The first gear of a toy's drive sits on the motor and turns a crown gear at 4 to 1. Measure from the motor's front face, along its shaft.

- **Shaft:** plain, 2 mm, ending at 9 mm. A fixed boss, 6.1 mm across, surrounds it up to 1.6 mm.
- **Crown gear:** acetal, 32 teeth, module 0.5, 20 degrees. Its axis crosses the shaft's line at 15.7 mm. Its teeth lie from 6.5 to 7.9 mm, with their tips 1.8 mm and their roots 2.8 mm from the shaft's centreline.
- **Duty:** 0.7 N mm at 7,000 rpm, greased; 2.7 N mm when stalled.

The pinion must not creep or slip on the plain shaft.

Four to one against 32 teeth means 8 teeth, few enough to be undercut at the root. A profile shift of 0.45 thickens them. The tips then run at 5.3 mm diameter, 0.15 mm clear of the crown gear's roots.

The tooth roots are only 3.2 mm across, which leaves 0.65 mm of plastic over the bore: too little to rely on for grip. A plain hub, 4.6 mm across and 2.4 mm long, adds a ring 1.35 mm thick. The bore is 1.9 mm for a press on the smooth 2 mm shaft, with a small lead-in at each end.

The teeth are 4.5 mm long and cover the mating teeth by at least 1 mm at each end. With the hub the pinion is 6.9 mm long, which leaves 0.5 mm to the motor's boss.

Moulded nylon runs well on the acetal gear, and a stall puts only 2.7 / 2 = 1.35 N on a tooth.

CAD program (CadQuery, mm):

```python
"""Motor pinion. z = 0 is its toothed end, flush with the shaft's end 9 mm from the motor's front face; z runs back toward the motor."""

import math
import cadquery as cq

DRAFT = 0.6  # degrees, on ribs and bosses
SLOPE = math.tan(math.radians(DRAFT))
MODULE, BACKLASH, PRESSURE = 0.5, 0.05, math.radians(20)
MOTOR_TEETH = 8
SMALL_SHIFT = 0.45
PINION_ADDENDUM = 0.85
MOTOR_PINION = (4.5, 2.4)
PINION_HUB_D = 4.6
SHAFT_D = 2
MOTOR_PRESS = 0.1


def turned(points):
    """A profile of (radius, height) revolved about z."""
    return cq.Workplane("XZ").polyline(points).close().revolve(360, (0, 0), (0, 1))


def hub_bore(d, low, high, lead=0.2):
    """A through bore with a lead-in at both ends."""
    return turned([(0, low), (d / 2 + lead, low), (d / 2, low + lead), (d / 2, high - lead), (d / 2 + lead, high), (0, high)])


def polar(r, turn):
    return r * math.cos(turn), r * math.sin(turn)


def half_tooth(count, shift, r, backlash=BACKLASH):
    """Half the angle that an involute tooth fills at radius r."""
    pitch = MODULE * count / 2
    pressure = math.acos(min(pitch * math.cos(PRESSURE) / r, 1))
    thick = MODULE * (math.pi / 2 + 2 * shift * math.tan(PRESSURE)) - backlash
    return thick / 2 / pitch + math.tan(PRESSURE) - PRESSURE - math.tan(pressure) + pressure


def spur_teeth(count, shift, addendum, width, backlash=BACKLASH):
    """An involute wheel on z = 0, with a tooth on +x."""
    pitch = MODULE * count / 2
    root, tip = pitch + MODULE * (shift - 1.25), pitch + MODULE * (shift + addendum)
    foot = max(root, pitch * math.cos(PRESSURE))
    middle = (foot + tip) / 2
    at_foot, at_middle, at_tip = [half_tooth(count, shift, r, backlash) for r in (foot, middle, tip)]
    step = 2 * math.pi / count
    wheel = cq.Workplane("XY").moveTo(*polar(root, at_foot - step))
    for k in range(count):
        turn = k * step
        wheel = wheel.lineTo(*polar(root, turn - at_foot))
        if foot > root:
            wheel = wheel.lineTo(*polar(foot, turn - at_foot))
        wheel = (
            wheel.threePointArc(polar(middle, turn - at_middle), polar(tip, turn - at_tip))
            .lineTo(*polar(tip, turn + at_tip))
            .threePointArc(polar(middle, turn + at_middle), polar(foot, turn + at_foot))
        )
        if foot > root:
            wheel = wheel.lineTo(*polar(root, turn + at_foot))
    return wheel.close().extrude(width)


count = MOTOR_TEETH
lengths = MOTOR_PINION
hub = PINION_HUB_D
press = MOTOR_PRESS

width, top = lengths[0], sum(lengths)
boss = turned([(0, width), (hub / 2 + (top - width) * SLOPE, width), (hub / 2, top), (0, top)])

result = (
    spur_teeth(count, SMALL_SHIFT, PINION_ADDENDUM, width)
    .union(boss)
    .cut(hub_bore(SHAFT_D - press, 0, top, 0.15))
)
```
